In the mouth of a model telescope a hub carries the small secondary mirror, about 0.7 kg together. Three legs, 120 degrees apart, hold it on the axis.

Datum: the axis and the top face of the ring that the legs stand on. The hub is aluminium, 48 mm in diameter, and runs from 72 mm below the ring's top to 78 mm above it. The ring spans radii from 142 to 174 mm and has a tapped M3 hole for each leg at radius 160 mm. A band stands on the ring with its inside at radius 168 mm, so everything must go in and be screwed from the front.

The telescope leans 40 degrees. The legs should look light and let visitors see past them. Indoors. Three a year.

The weight is about 7 N, so looks and the joint at the hub lead. The leg is a tapered web, laser-cut from 10 mm aluminium plate: 82 mm tall at the hub, for a long weld that holds it square, and down to a 7 mm toe on the ring. A triangular window with 3 mm corners leaves bars about 11 to 13 mm wide, so one can see through.

The toe ends at radius 166 mm, 2 mm inside the band. Its upper edge drops to 7 mm at radius 154 mm, which leaves an M3 head and its driver free from the front.

The 3.4 mm screw hole is drilled in a jig after the three legs are welded to the hub, because the heat moves them and the holes must meet the ring.

The part in build123d (millimetres):

```python
"""Spider leg."""

import math
from collections import namedtuple
from build123d import *

def tan(a):
    return math.tan(math.radians(a))


CLEAR = {3: 3.4, 3.5: 3.9, 4: 4.5, 5: 5.5, 6: 6.6, 8: 9.0, 10: 11.0}  # ISO 273 medium
POINT = 118
HUB_D = 48
LEG_T = 10
LEG_TOE_R = 166
LEG_TOE_H = 7
LEG_SCREW_R = 160
LEG_OUTLINE = [(HUB_D / 2, -8), (138, 0), (LEG_TOE_R, 0), (LEG_TOE_R, LEG_TOE_H), (154, LEG_TOE_H), (150, 18), (HUB_D / 2, 74)]
LEG_WINDOW, LEG_WINDOW_R = [(35, 5), (131, 12), (35, 55)], 3
Drilling = namedtuple("Drilling", "at along d depth tap thread sink ream", defaults=(0, 0, 0, 0))
ON_FLOOR = (Align.CENTER, Align.CENTER, Align.MIN)


def through(at, along, d, wall, sink=0):
    return Drilling(at, along, d, wall + 0.5, sink=sink)


def drill(holes):
    """Drills the holes in the part that is being built."""
    for h in holes:
        mouth = Plane(h.at, z_dir=h.along)
        with Locations(mouth):
            Cylinder((h.ream or h.d) / 2, h.depth, align=ON_FLOOR, mode=Mode.SUBTRACT)
            if h.tap:
                Cylinder(h.tap / 2, h.thread, align=ON_FLOOR, mode=Mode.SUBTRACT)
            if h.sink:
                Cone(h.sink / 2, 0, h.sink / 2, align=ON_FLOOR, mode=Mode.SUBTRACT)
        with Locations(mouth.offset(h.depth)):
            Cone(h.d / 2, 0, h.d / 2 / tan(POINT / 2), align=ON_FLOOR, mode=Mode.SUBTRACT)


def corners(sketch, points):
    return [v for v in sketch.vertices() if any(math.dist((v.X, v.Y), p[:2]) < 0.01 for p in points)]


LEG_HOLES = [through((LEG_SCREW_R, LEG_TOE_H, LEG_T / 2), (0, -1, 0), CLEAR[3], LEG_TOE_H)]

with BuildPart() as leg:
    with BuildSketch() as sketch:
        Polygon(*LEG_OUTLINE, align=None)
        Polygon(*LEG_WINDOW, align=None, mode=Mode.SUBTRACT)
        fillet(corners(sketch, LEG_WINDOW), LEG_WINDOW_R)
    extrude(amount=LEG_T)
    drill(LEG_HOLES)

result = leg.part
```
